- Carries welding current and shielding gas from the torch's stem to the holder of the contact tip.
- Datum: the floor of the stem's socket, on the torch's axis, z = 0. The socket is 10.1 mm wide and 8 mm deep.
- The tip holder's shoulder sits at z = 91.3, 25.6 mm off the axis, and points 32° away from it. Its spigot is 7.9 mm in diameter and 6 mm long.
- From z = 8 a stiffening tube of 10.3 mm bore lies over the neck, follows it to its end and takes the side loads.
- Inside runs a wire guide, 3 mm in diameter; the gas flows round it.
- 200 A; both ends are heated to 700 °C when joined.
- 60 a year.

Current decides the material. A copper tube of 10 mm outside and 6 mm bore has 50 mm², so 200 A makes 4 A/mm². The 3 mm wire guide leaves 21 mm² of the bore for gas.

The 32° comes from one bend with a 50 mm radius, five times the tube's diameter. It lies between a straight 36 mm at the stem and 34 mm at the tip, and puts the end where the holder needs it. The straight ends matter: one has to fill the socket, the other has to be drilled true.

The stiffening tube can't be slid over a finished bend with 0.15 mm of play a side, so it goes on while both are straight, and they are bent as one. Heat leaves the copper soft, which is acceptable because the outer tube bears the load. After bending, the far end is drilled to 8 mm, 6.5 mm deep, in a jig, so the holder's spigot seats on its shoulder.

The part in OpenSCAD (millimetres):

```openscad
/* Torch neck. The copper tube that carries current and gas.
Here z counts from the face of the arm's tool flange: the floor of the stem's socket, the brief's z = 0, lies at z = 259. */

$fn = 96;

JIG_POINT = 118;
HOLDER_SEAT_D = 8;
HOLDER_SEAT_L = 6;
NECK_Z = 267;
NECK_RUN = 28;
NECK_BEND_R = 50;
NECK_ANGLE = 32;
NECK_TAIL = 34;
CORE_R = 5;
CORE_BORE_R = 3;
CORE_Z = 259;
eps = 0.01;

// Stations along the neck: [angle round the bend, distance along the tangent there].
function neck_path(start, tail) = [
    [0, start - NECK_Z - NECK_RUN],
    for (a = [0 : NECK_ANGLE]) [a, 0],
    [NECK_ANGLE, tail]
];

// A circle of radius r, square to the path at one station.
function ring(station, r) = [
    for (j = [0 : $fn - 1])
        let (
            a = station[0],
            h = station[1],
            t = 360 * j / $fn,
            out = NECK_BEND_R + r * cos(t)
        )
        [
            -NECK_BEND_R + out * cos(a) - h * sin(a),
            r * sin(t),
            NECK_Z + NECK_RUN + out * sin(a) + h * cos(a)
        ]
];

module swept_rod(path, r) {
    n = $fn;
    last = len(path) - 1;
    polyhedron(
        points = [for (station = path) each ring(station, r)],
        faces = [
            [for (j = [0 : n - 1]) j],
            [for (j = [0 : n - 1]) last * n + n - 1 - j],
            for (i = [0 : last - 1], j = [0 : n - 1])
                let (k = (j + 1) % n)
                [i * n + j, (i + 1) * n + j, (i + 1) * n + k, i * n + k]
        ],
        convexity = 4
    );
}

module neck_end_frame() {
    translate([-NECK_BEND_R, 0, NECK_Z + NECK_RUN])
        rotate([0, -NECK_ANGLE, 0])
            translate([NECK_BEND_R, 0, NECK_TAIL])
                children();
}

// A drilled hole down from z = 0, with the drill's point below its depth.
module bore(d, depth, point) {
    r = d / 2;
    tip = depth + r / tan(point / 2);
    rotate_extrude()
        polygon([[0, -tip], [r, -depth], [r, eps], [0, eps]]);
}

difference() {
    swept_rod(neck_path(CORE_Z, NECK_TAIL), CORE_R);
    swept_rod(neck_path(CORE_Z - eps, NECK_TAIL + eps / 2), CORE_BORE_R);
    neck_end_frame()
        bore(HOLDER_SEAT_D, HOLDER_SEAT_L + 0.5, JIG_POINT);
}
```
